Inside a drone's propeller motor, one fixed piece joins the stator and the shaft's bearings to the roof of the motor pod.

Heights are from the roof's upper face.

- Roof: 2.5 mm thick, with a 26 mm hole. Four M3 screws come from below on a 32 mm circle and reach 7.5 mm up.
- Stator: 38 mm bore, from +3.5 to +18.5 mm, bonded on.
- Two 10 x 22 x 6 mm ball bearings. The lower starts at -2.5 mm. An 11 mm spacer separates their inner rings.
- The stator must run true: the magnets pass 0.3 mm outside it.
- The turning bell's nose, 13 mm across, comes down to +21 mm, and the boss round it to +22 mm.
- Below the stator, the winding begins at 44 mm diameter.
- Loads: 108 N upward through the lower bearing, 3.6 N m at the stator, and the winding's heat.
- Six to an aircraft, 6,000 a year.

An air gap of 0.3 mm governs this piece. The stator seat and both bearing seats are therefore turned in one chucking, which keeps them on one axis. 6061-T6 machines well and leads the winding's heat down into the pod.

The bearing seats are 21.99 mm, a light press on the outer rings. Between them a 19 mm bore leaves two shoulders. The lower one takes the 108 N of thrust, because the shaft pulls its bearing upward.

The stator seat is 37.94 mm, which leaves room for adhesive. 3.6 N m on 1,790 mm² of bond is only 0.11 MPa. A 42 mm flange under the stator sets its height.

A 25.8 mm pilot centres the hub in the roof. Four M3 threads, 10 mm deep, take the screws, with room beyond their ends. The hub's top stands at +21 mm, 1 mm under the bell.

CAD program (CadQuery, mm):

```python
"""Stator hub. z = 0 lies 12 mm below the roof's upper face."""

import math
import cadquery as cq

BEARING_D = 22
BEARING_W = 6
POD_TOP = 12
POD_ROOF = 9.5
PILOT_D, HUB_D, HUB_FLANGE_D, HUB_TOP, HUB_PCD, HUB_THREAD, BEARING_SHOULDER_D = 26, 38, 42, 33, 32, 10, 19
PILOT_TURNED, HUB_SEAT_D, BEARING_SEAT_D = PILOT_D - 0.2, HUB_D - 0.06, BEARING_D - 0.01  # the seat: M7
PRELOAD_H = 0.5  # a wave washer under the bell's nose, 1 high when free
LOWER_BEARING_Z, UPPER_BEARING_Z = POD_ROOF, HUB_TOP - PRELOAD_H - BEARING_W
STATOR_Z = 15.5
HUB_SCREWS = [(HUB_PCD / 2 * math.cos(math.radians(a)), HUB_PCD / 2 * math.sin(math.radians(a))) for a in range(45, 360, 90)]


def turned(points):
    """Half section (r, z) of a round piece."""
    return cq.Workplane("XZ").polyline(points).close()


seat, shoulder, foot, pilot, stator = BEARING_SEAT_D / 2, BEARING_SHOULDER_D / 2, POD_ROOF, PILOT_TURNED / 2, HUB_SEAT_D / 2
hub = turned([(seat + 0.3, foot), (pilot - 0.4, foot), (pilot, foot + 0.4), (pilot, POD_TOP), (HUB_FLANGE_D / 2, POD_TOP), (HUB_FLANGE_D / 2, STATOR_Z),
              (stator, STATOR_Z), (stator, HUB_TOP - 0.6), (stator - 0.6, HUB_TOP), (seat + 0.3, HUB_TOP), (seat, HUB_TOP - 0.3), (seat, UPPER_BEARING_Z), (shoulder, UPPER_BEARING_Z),
              (shoulder, LOWER_BEARING_Z + BEARING_W), (seat, LOWER_BEARING_Z + BEARING_W), (seat, foot + 0.3)]).revolve(360, (0, 0), (0, 1))
screws = cq.Workplane("XY").workplane(offset=POD_TOP).pushPoints(HUB_SCREWS).circle(1.5).extrude(HUB_THREAD)  # M3

result = hub.cut(screws)
```
